- Locks a folding motor pod of a toy in two positions, 90° apart. A thumb frees it.
- Datum: the hinge axis; x outward along the pod, y up.
- Fixed lug: acetal, radius 5 mm, 7 mm wide. Its two notches are 2.3 mm wide at 3.4 mm from the axis, and each side opens by 5°. They end 3.15 mm from the axis.
- Pocket in the pod, centred on x: 6.2 mm wide and 5.3 mm high at its mouth, from x 5.3 to 12.35; each wall closes in by 0.6° on the way. A slot 3 mm wide leads up through its roof, which ends at y 4.
- Spring: 2.9 mm outside, seated at x 12.35 on a pin of the pod, 2.34 mm thick and 1.2 mm long, which grips it from inside. It should be 5.75 mm long when locked, and pushes with 1.3 N then and 3 N drawn back.
- Above the roof there is room 6.2 mm wide, out to x 18.5.
- Load: 0.35 N m about the hinge, which must not free it. The latch must stay in a pod that is off its hinge.
- 200,000 a year.

The nose is a wedge with the notch's own 5° flanks, so the spring pushes it home until it has no play in the notch. In the pocket the body keeps 0.15 mm above and below at the mouth, but 0.1 mm at its outer end, 9.9 mm from the axis, so the pod can still rock by up to 0.6° each way. The tangent of 5° is 0.09, below the friction of nylon on acetal, so load on the pod cannot drive it out.

0.35 N m at 4.3 mm from the axis is 81 N on the nose. It stands about 1 mm ahead of the latch's body there, and on a section of 5.8 x 2.6 mm that gives 12 MPa, easy for nylon. Drawn back 2.15 mm, the tip clears the lug by 0.55 mm.

A stem 2.6 mm wide passes up through the slot to a ribbed thumb plate, which slides 0.15 mm above the roof. The spring sits in a bore 3.6 mm deep. The bore's last 0.8 mm is 2.86 mm wide and grips the spring's end, which keeps the latch in a loose pod. It is moulded on its side, with one side pin for the bore.

The model, in CadQuery:

```python
"""Latch. The hinge axis is z; +x points outward along the pod and +y up. A thumb draws it outward."""

import math
import cadquery as cq

LEAD_IN = 0.3  # chamfer of the nose's tip, the body's end and the bore's mouth
LATCH_TIP = 3.4
LATCH_FROM = 5.3
LATCH_TO = 10.2
LATCH_NOSE_T, LATCH_WEDGE, LATCH_T, LATCH_W, LATCH_STEM_W, LATCH_PLAY = 2.3, 5, 5, 5.8, 2.6, 0.15  # the wedge takes up the nose's play in the notch and locks itself
LATCH_ROOF = 4
THUMB_FROM, THUMB_TO, THUMB_TOP, THUMB_RIBS, THUMB_PITCH = 5.9, 14.8, 7.4, 3, 1.9
SPRING_D = 2.9
SPRING_BORE_L = 3.6


def slope(angle):
    return math.tan(math.radians(angle))


def mirrored(points):
    """The points, and back through their mirror images across the first axis."""
    return [*points, *[(a, -b) for a, b in points[::-1]]]


def latch_nose(start, end):
    """The flank of the latch's nose and of its notch, between two distances from the hinge."""
    return [(x, LATCH_NOSE_T / 2 + (x - LATCH_TIP) * slope(LATCH_WEDGE)) for x in (start, end)]


tip, root = latch_nose(LATCH_TIP + LEAD_IN, LATCH_FROM)
bolt = [(LATCH_TIP, tip[1] - LEAD_IN), tip, root, (LATCH_FROM, LATCH_T / 2), (LATCH_TO - LEAD_IN, LATCH_T / 2), (LATCH_TO, LATCH_T / 2 - LEAD_IN)]
under = LATCH_ROOF + LATCH_PLAY
rise = (THUMB_TOP - under - 1) / THUMB_RIBS
ribs = [(THUMB_FROM + k * THUMB_PITCH + along, under + 1 + k * rise + up) for k in range(THUMB_RIBS) for along, up in ((0.5, 0), (1.2, rise))]

body = cq.Workplane("XY").polyline(mirrored(bolt)).close().extrude(LATCH_W / 2, both=True)
thumb = (
    cq.Workplane("XY")
    .polyline([(THUMB_FROM, under), (THUMB_FROM, under + 1), *ribs, (THUMB_TO - 2.6, THUMB_TOP), (THUMB_TO, THUMB_TOP - 1.6), (THUMB_TO, under)])
    .close()
    .extrude(LATCH_W / 2, both=True)
)
stem = cq.Workplane("XY", origin=(THUMB_FROM, LATCH_T / 2, 0)).box(
    LATCH_TO - LEAD_IN - THUMB_FROM, under - LATCH_T / 2, LATCH_STEM_W, centered=(False, False, True)
)

# the bore's end grips the spring, which keeps the latch in a loose pod
bore = cq.Plane(origin=(LATCH_TO, 0, 0), xDir=(0, 1, 0), normal=(-1, 0, 0))
latch = (
    body.union(stem)
    .union(thumb)
    .cut(cq.Workplane(bore).circle((SPRING_D + 0.25) / 2).extrude(SPRING_BORE_L - 0.8))
    .cut(cq.Workplane(bore).circle((SPRING_D - 0.04) / 2).extrude(SPRING_BORE_L))
    .cut(cq.Workplane(bore).circle((SPRING_D + 0.25 + LEAD_IN) / 2).extrude(LEAD_IN, taper=30))
)

result = latch
```
